Where a toothed belt runs onto a wheel at either end of a beam, fingers must be kept out, with one design for both ends and 300 a year. From the end plate's inner face, the beam's top and the belt's middle, the wheel's axis stands 30 mm in, its flange is 23 mm across and ends 21 mm up, and the two runs of belt leave at ±9.2 mm, between 3.5 and 18.5 mm up; at one end a fork 20 mm wide and 24 mm high also reaches to 6.5 mm from the plate. A carriage passes over at 28 mm, its bearing blocks at ±20 mm and its belt clamp comes within 53 mm of the plate, or 48.5 mm when an end buffer is squeezed; the plate can be drilled up to 26 mm above the beam.

What is left between wheel and carriage is a box 48 mm long, 36 mm wide and 26.5 mm high. It passes 1.5 mm under the carriage, 2 mm from the blocks and 5 mm from the belt clamp, of which 0.5 mm is left when the buffer is squeezed.

Between fork and carriage there is room for a roof only 2 mm thick. The walls are made the same, though the sides have room for more, and the box needs bosses and slots as well. Printing in nylon powder makes that without a mould, which 300 a year would hardly repay.

The underside is open, so the guard drops over the wheel. Two slots, 5 mm wide and 20 mm high, let the belt through with over 1 mm on each side and are too narrow for a finger.

At the end plate two bosses, 10 mm long, take tapping screws in 2.3 mm holes. They stand 21 mm apart, so the 20 mm fork passes between them, and the roof clears it by 0.5 mm. The wheel at the other end fits the same cavity.

CAD program (CadQuery, mm):

```python
"""Nip guard. Shuts in a wheel of the belt, which passes two slots. Its origin is on the beam's top, at the end plate's inner face and the belt's middle."""

import math
import cadquery as cq

SIDES = (-1, 1)
HTD3 = dict(pitch=3, back=0.8, land=0.38, tooth=(2, 1.1), groove=(2.2, 1.3))
X_DRIVE = dict(HTD3, teeth=20, width=15, face=17, flange=(23, 1.2), hub=(18, 7.5), screw=4, reach=17, clamp=13, seat=(4, 16), keeper=(-15, -3, 10))
X_FORK = dict(width=20, foot=6, cheek=3, nose=8, throat=14, back=10, screw=5, pin=28)
NIP_L, NIP_W, NIP_H, NIP_WALL, NIP_BOSS, NIP_SLOT, NIP_SCREW = 48, 36, 26.5, 2, 10, (5, 20), (14.25, 18)


def pitch_radius(belt):
    return belt["teeth"] * belt["pitch"] / (2 * math.pi)


NIP_SCREWS = [(u * NIP_SCREW[0], NIP_SCREW[1]) for u in SIDES]

slot_w, slot_h = NIP_SLOT
slot_y = pitch_radius(X_DRIVE) - X_DRIVE["land"]

outline = (
    cq.Workplane("XY")
    .center(-NIP_L / 2, 0)
    .rect(NIP_L, NIP_W)
    .extrude(NIP_H)
    .edges("|Z and <X")
    .fillet(2 * NIP_WALL)
)

slots = (
    cq.Workplane("XY")
    .pushPoints([(-NIP_L * 3 / 4, s * slot_y) for s in SIDES])
    .rect(NIP_L / 2, slot_w)
    .extrude(slot_h)
)

pocket = (
    cq.Workplane("XY")
    .center((NIP_WALL - NIP_L - NIP_BOSS) / 2, 0)
    .rect(NIP_L - NIP_WALL - NIP_BOSS, NIP_W - 2 * NIP_WALL)
    .extrude(NIP_H - NIP_WALL)
    .edges("|Z")
    .fillet(NIP_WALL)
    .union(cq.Workplane("XY").rect(4 * NIP_BOSS, X_FORK["width"] + 1).extrude(NIP_H - NIP_WALL))
)

holes = cq.Workplane("YZ").pushPoints(NIP_SCREWS).circle(2.3 / 2).extrude(-NIP_BOSS)

result = outline.cut(slots).cut(pocket).cut(holes)
```
